Please design the fixed core of an open outrunner motor for a drone. Heights are from the mount's top face, on the rotor's axis.

- **Mount:** 26 mm pilot bore; four M4 screws come from below on a 40 mm circle, at 45° to the arm.
- **Bearings:** two, 12 x 24 x 6 mm, at heights 5 to 11 and 24 to 30, with a spacer between their outer rings. A DIN 472 ring for a 24 mm bore, 1.2 mm thick, sits above.
- **Stator:** 31 mm bore, from 10 to 28, bonded on; its windings start at 7.
- **Rotor:** 92 mm across, lower edge at 7.5. Above the bearings' housing its underside is at 34.
- **Phase leads:** go down through a 10.5 mm grommet, 23 mm inboard.

Thrust is 130 N upward, torque 4 N m at peak. The windings need air. It flies in rain and spray. 800 a year.

Rotor and stator run close together, so the bearing bore and the stator's seat must share one axis. I turn both in one chucking, from 6061 bar, and mill the rest.

The centre is a tube 33 mm high. Both bearings enter from above onto a lip of 21.5 mm bore. Thrust pulls upward, through the spacer and upper bearing, into the retaining ring's groove at height 30.

The stator seat is 30.95 mm, which leaves 0.05 mm on the diameter for adhesive, with a shoulder at height 10. Over its 18 mm, 4 N m shears the bond at only 0.15 MPa.

Below, a 25.9 mm pilot centres the motor. A 52 mm pad, 6 mm thick, takes the four M4 threads. The disc goes on to 88 mm, and its top stays 1.5 mm under the rotor's edge. Twenty-four slots, 4 mm wide and open at the rim, let air through to the windings.

The model, in build123d:

```python
"""Motor base."""

from build123d import *

LEAD_IN = 0.5
MOUNT_BORE = 26
PHASE_X = -23
PHASE_HOLE = 10.5
BASE_PAD_D, BASE_D, BASE_T, BASE_H, BASE_CIRCLE = 52, 88, 6, 33, 40
BASE_PILOT_D, BASE_PILOT_H = MOUNT_BORE - 0.1, 2
BASE_SLOTS, BASE_SLOT_W, BASE_SLOT_R = 24, 4, 31
STATOR_SEAT = 31
STATOR_Z = (10, 28)
BEARING_D = 24
BEARING_W = 6
BEARING_Z = (5, 24)
BEARING_LIP = 21.5
CIRCLIP_GROOVE, CIRCLIP_T = 25.2, 1.2          # DIN 472 24 x 1.2
STATOR_GLUE = 0.05
CUT = Mode.SUBTRACT


def half_section(*corners):
    """The half section of a round piece, as (radius, z)."""
    with BuildSketch(Plane.XZ) as section:
        Polygon(*corners, align=None)
    return section.sketch


GROOVE_Z = BEARING_Z[1] + BEARING_W

seat, bore, pilot = (STATOR_SEAT - STATOR_GLUE) / 2, BEARING_D / 2, BASE_PILOT_D / 2
with BuildPart() as base:
    revolve(half_section((BEARING_LIP / 2, -BASE_PILOT_H), (pilot - LEAD_IN, -BASE_PILOT_H), (pilot, LEAD_IN - BASE_PILOT_H), (pilot, 0),
                         (BASE_PAD_D / 2, 0), (BASE_PAD_D / 2, 1.5), (BASE_D / 2 - 3, 1.5), (BASE_D / 2, BASE_T - 0.5), (BASE_D / 2, BASE_T),
                         (seat + 1.5, BASE_T), (seat + 1.5, STATOR_Z[0]), (seat, STATOR_Z[0]), (seat, BASE_H - LEAD_IN), (seat - LEAD_IN, BASE_H),
                         (bore + LEAD_IN, BASE_H), (bore, BASE_H - LEAD_IN), (bore, GROOVE_Z + CIRCLIP_T + 0.1), (CIRCLIP_GROOVE / 2, GROOVE_Z + CIRCLIP_T + 0.1),
                         (CIRCLIP_GROOVE / 2, GROOVE_Z), (bore, GROOVE_Z), (bore, BEARING_Z[0]), (BEARING_LIP / 2, BEARING_Z[0])), Axis.Z)
    with BuildSketch():
        with PolarLocations(BASE_SLOT_R + 10, BASE_SLOTS, 180 / BASE_SLOTS):
            SlotCenterToCenter(20, BASE_SLOT_W)
        with PolarLocations(BASE_CIRCLE / 2, 4, 45):
            Circle(2)
        with Locations((PHASE_X, 0)):
            Circle(PHASE_HOLE / 2)
    extrude(amount=BASE_T, mode=CUT)

result = base.part
```
